The lanyard ring of a fall-arrest anchor needs a link to the round bar that carries it. Datum: the bar's axis at its middle.

- Bar: 25.4 mm. The link swivels freely round it.
- A collar fixed at the bar's middle, 28.4 mm across and 8 mm wide, locates the link along the bar.
- Ring: closed and forged. Its 8 mm lower bar crosses above the main bar, centred 18.5 mm up. The ring's legs leave 29 mm between them, and its cross-web begins 17 mm above the lower bar's centre. It tips 80° both ways along the main bar without touching the link's edges.
- Sliding hooks lock as close as 18 mm from the middle on both sides. Pushed further in, they stop against the link.
- The ring can't be opened, so the link must go into it during assembly.
- Pull: 22.2 kN straight up without breaking; 8 kN along the bar without collapsing.
- Outdoor use, with constant rubbing at the joint.
- 10,000 a year.

A flat oval link bent into a U under the bar joins a closed ring without a weld or pin. It is first bent narrow, slipped through the ring's window, then spread over a mandrel. The bar below shuts the ring in.

I use 3 mm strip in 304 stainless, because rubbing would soon wear through plating. It must be ordered quarter-hard: annealed strip would start to yield at an estimated 5 kN along the bar. Slot and outline are blanked in one stroke.

The 9 mm slot takes both the ring's 8 mm bar and the 8 mm collar. At 32 mm wide the link clears the locked hooks by 2 mm a side, stops them 16 mm from the middle if they are pushed further, and leaves two 11.5 mm straps. Their four sections total 138 mm², so 22.2 kN gives 161 MPa in the straps; the ears, where the ring bears, need a pull test. The inside radius of 13 mm leaves 0.3 mm round the bar.

The ears lean in by 10° to stay between the ring's legs. Their round ends leave 10 mm of metal above the slot and clear the tipping web by about 1 mm. Long edges are rounded to 0.5 mm.

CAD program (CadQuery, mm):

```python
"""Ring bracket."""

import cadquery as cq

STRAP, STRAP_W, STRAP_R, STRAP_EDGE_R = 3, 32, 13, 0.5
STRAP_LEAN, STRAP_EAR, STRAP_SLOT = 10, 15, 9
STRAP_EYE = 16.5  # up the ear to the centre of the slot's end

# an oval link: its two straps bend under the bar
straps = (
    cq.Workplane("YZ")
    .pushPoints([(side * (STRAP_W + STRAP_SLOT) / 4, -STRAP_R - STRAP / 2) for side in (-1, 1)])
    .rect((STRAP_W - STRAP_SLOT) / 2, STRAP)
    .revolve(90 + STRAP_LEAN, (0, 0, 0), (-1, 0, 0))
)

# and meet in an ear over the ring's lower bar
ear = (
    cq.Workplane("YZ", origin=(STRAP_R, 0, 0))
    .moveTo(-STRAP_W / 2, 0)
    .lineTo(-STRAP_W / 2, STRAP_EAR)
    .threePointArc((0, STRAP_EAR + STRAP_W / 2), (STRAP_W / 2, STRAP_EAR))
    .lineTo(STRAP_W / 2, 0)
    .lineTo(STRAP_SLOT / 2, 0)
    .lineTo(STRAP_SLOT / 2, STRAP_EYE)
    .threePointArc((0, STRAP_EYE + STRAP_SLOT / 2), (-STRAP_SLOT / 2, STRAP_EYE))
    .lineTo(-STRAP_SLOT / 2, 0)
    .close()
    .extrude(STRAP)
    .rotate((0, 0, 0), (0, 1, 0), -STRAP_LEAN)
)

half = straps.union(ear)
bracket = half.union(half.mirror("YZ"))
bracket = (
    bracket.edges("not |Y")
    .filter(lambda e: e.Length() > 2 * STRAP)
    .fillet(STRAP_EDGE_R)
)

result = bracket
```
